An obstacle sensor on a drone's roof has one infrared receiver, which must collect echoes arriving level from every side. Heights are from the top of its circuit board, on the receiver's axis. The cap above has a 5.65 mm hole, with its inner face at 4.4 mm and its outer at 5.6 mm. Under the cap a tube of 7.3 mm bore surrounds the axis and shuts out stray light. The piece sits in that hole, is put in from inside, and must end 1.1 mm above the board to clear the receiver. Visible light should be kept out. It bears no load beyond a finger's touch, and the yearly number is 60,000.

Level light has to be turned down by a right angle, from all directions at once. A solid of revolution does this without a mirror coating. It is moulded in black polycarbonate that passes infrared.

A level ray that enters halfway up the domed shoulder is bent about 22° downward. It then meets a cone sunk in the top, with a 35° half angle, at some 57° to the cone's normal. Polycarbonate reflects totally beyond about 39°, so the ray goes straight down a 3.6 mm pipe to the receiver. Shoulder, cone and pipe end must be polished.

The dome is 5.4 mm across in the cap's hole and stands 1.2 mm proud. A flange 7 mm across and 1 mm thick bears on the cap from inside, where it is glued, so the dome cannot be pulled out. One side of the flange is cut flat, which keeps the gate's stub clear of the tube.

The model, in CadQuery:

```python
"""Receiver dome. A light pipe: the cone in its top turns echoes from all round down onto the receiver.

Heights here are from the drone's own zero, 49.4 below the top of the circuit board.
"""

import math
import cadquery as cq

WALL = 1.2
TURRET_TOP = 54.2
TURRET_CROWN = 0.8
DOME_D = 5.4
DIMPLE_D = 2
DIMPLE_HALF_ANGLE = 35
PIPE_D = 3.6
DOME_FLAT = 3.1
TURRET_BOARD_TOP = 49.4


def slope(angle):
    return math.tan(math.radians(angle))


top, r, foot = TURRET_TOP + TURRET_CROWN, DOME_D / 2, TURRET_BOARD_TOP + 1.1
flange, rim = top - WALL - 0.05, (DIMPLE_D / 2, top + 1.2)
dome = (
    cq.Workplane("XZ")
    .polyline([(r, top - 0.1), (r, flange), (r + 0.8, flange), (r + 0.8, flange - 1), (PIPE_D / 2, flange - 1), (PIPE_D / 2 - 0.05, foot),
               (0, foot), (0, rim[1] - rim[0] / slope(DIMPLE_HALF_ANGLE)), rim])
    .radiusArc((r, top - 0.1), 3.3)
    .close()
    .revolve(360, (0, 0, 0), (0, 1, 0))
)
# A flat keeps the gate's stub clear of the cap
dome = dome.cut(
    cq.Workplane("XY")
    .box(DOME_D - DOME_FLAT, 2 * r, top - foot, centered=(False, True, False))
    .translate((DOME_FLAT, 0, foot))
)

result = dome
```
